A round power receptacle with a square flange is screwed onto the top of a small connector box on a motor. The joint must keep out coolant spray and dust to IP65, and may see machine oil.

From the receptacle's centre, in mm:
- Receptacle flange: 38.1 square, corners R3.
- Rear shell, 28 across, passes down into the box.
- Four M3 screws on a 29.4 square.
- Box top: flat, 40 square with a 0.5 chamfer outside. Its opening is 33 square, with a boss in each corner for the screws.
- The flange should end up about 0.8 above the box.

20,000 a year, at the lowest possible tooling cost.

Both faces are flat, so a flat sheet seals them, and a steel-rule die is about the cheapest tool there is. Nitrile stands up to coolant and oil.

The sheet is 1 mm thick. Drawn down to 0.8 mm it is squeezed by a fifth, enough to take up the small unevenness of the two faces.

The outline repeats the flange, 38.1 mm square with R3 corners, so nothing sticks out to be caught. At the middle of each side, the sealing band between the box's opening and the flange's edge is 19.05 − 16.5 = 2.55 mm wide.

The hole for the shell is 29 mm, 0.5 mm clear all round, so the gasket drops over it without rucking. The screw holes are 3.4 mm, for the same reason.

CAD program (build123d, mm):

```python
"""Power gasket."""

from build123d import *

GASKET_T = 1
CLEAR = {3: 3.4, 4: 4.5, 5: 5.5}
POWER_SHELL = (38.1, 29.4, 31.75, 28)              # shell 20, thread 1 1/4-18 UNEF
SHELL_PLAY = 1


def square(side):
    return [(sx * side / 2, sy * side / 2) for sx, sy in ((1, 1), (-1, 1), (-1, -1), (1, -1))]


def shell_gasket(flange, holes, thread, back):
    """The gasket under a receptacle's flange."""
    with BuildPart() as part:
        with BuildSketch():
            RectangleRounded(flange, flange, 3)
            Circle((back + SHELL_PLAY) / 2, mode=Mode.SUBTRACT)
            with Locations(*square(holes)):
                Circle(CLEAR[3] / 2, mode=Mode.SUBTRACT)
        extrude(amount=GASKET_T)
    return part.part


result = shell_gasket(*POWER_SHELL)
```
